A 5 kg laser scanner on a survey trolley stands on a head plate, which lies 532 mm above a base plate and holds the scanner 214 mm ahead of the upright that carries it; under its standing weight the upright's top should give less than 0.2 mm, and it must survive 3 g in transport. The upright joins the base below and the head plate, 70 mm wide, above, through a 12 mm thick plug welded into each end, with M6 threads at ±20 and ±15 mm. A bent strut, 70 mm wide, lies on its front face up to 202 mm above the foot, where a wedge for the strut is welded on, and is held lower down by two M4 screws at ±20 mm, 29 mm up. A 5 mm cable has to climb from base to head, out of the wet. Twenty a year.

Stiffness matters more than strength, since a swaying scanner blurs the survey. A closed box section gives both, and a dry way up for the cable.

I take a 70 × 60 mm section with 4 mm walls, 70 wide to match the strut and head. The scanner's moment is 5 × 9.81 × 0.214 = 10.5 N m. With a second moment of 533,000 mm⁴ the top gives about 0.04 mm over 532 mm, before the strut helps. At 3 g downward the stress is 31.5 N m / 17,800 mm³ = 1.8 MPa. A 3 g jolt forward is worse, as the scanner's middle is about 670 mm above the foot: 5 × 3 × 9.81 × 0.67 = 98.6 N m, and with the standing 10.5 N m that makes 109 N m / 17,800 mm³ = 6.1 MPa. Beside a weld 6063-T6 still bears some 60 MPa.

6063-T6 is the usual alloy for such sections and welds well to the plugs and the wedge. The post is sawn square to length, because its ends set the head's height and level. The plugs' weld beads lie on those ends, so they are milled flush afterwards.

Its only holes are the two for the strut's M4 screws, tapped through the 4 mm front wall in a drilling jig. Powder coating follows the welding.

The model, in CadQuery:

```python
"""Mast post. Its foot is at z = 345, and its front face, on the scanner's side, at y = -181."""

import cadquery as cq

BASE_TOP = 345
POST_W = 70
POST_Y = (-181, -121)
POST_WALL = 4
POST_TOP = 877
STRUT_SCREWS = [(x, 374) for x in (-20, 20)]

post_depth = POST_Y[1] - POST_Y[0]

post = (
    cq.Workplane("XY", origin=(0, sum(POST_Y) / 2, BASE_TOP))
    .rect(POST_W, post_depth)
    .rect(POST_W - 2 * POST_WALL, post_depth - 2 * POST_WALL)
    .extrude(POST_TOP - BASE_TOP)
)

# Screw holes through the front wall only
screw_holes = (
    cq.Workplane("XZ", origin=(0, POST_Y[0], 0))
    .pushPoints(STRUT_SCREWS)
    .circle(4 / 2)
    .extrude(-POST_WALL)
)

result = post.cut(screw_holes)
```
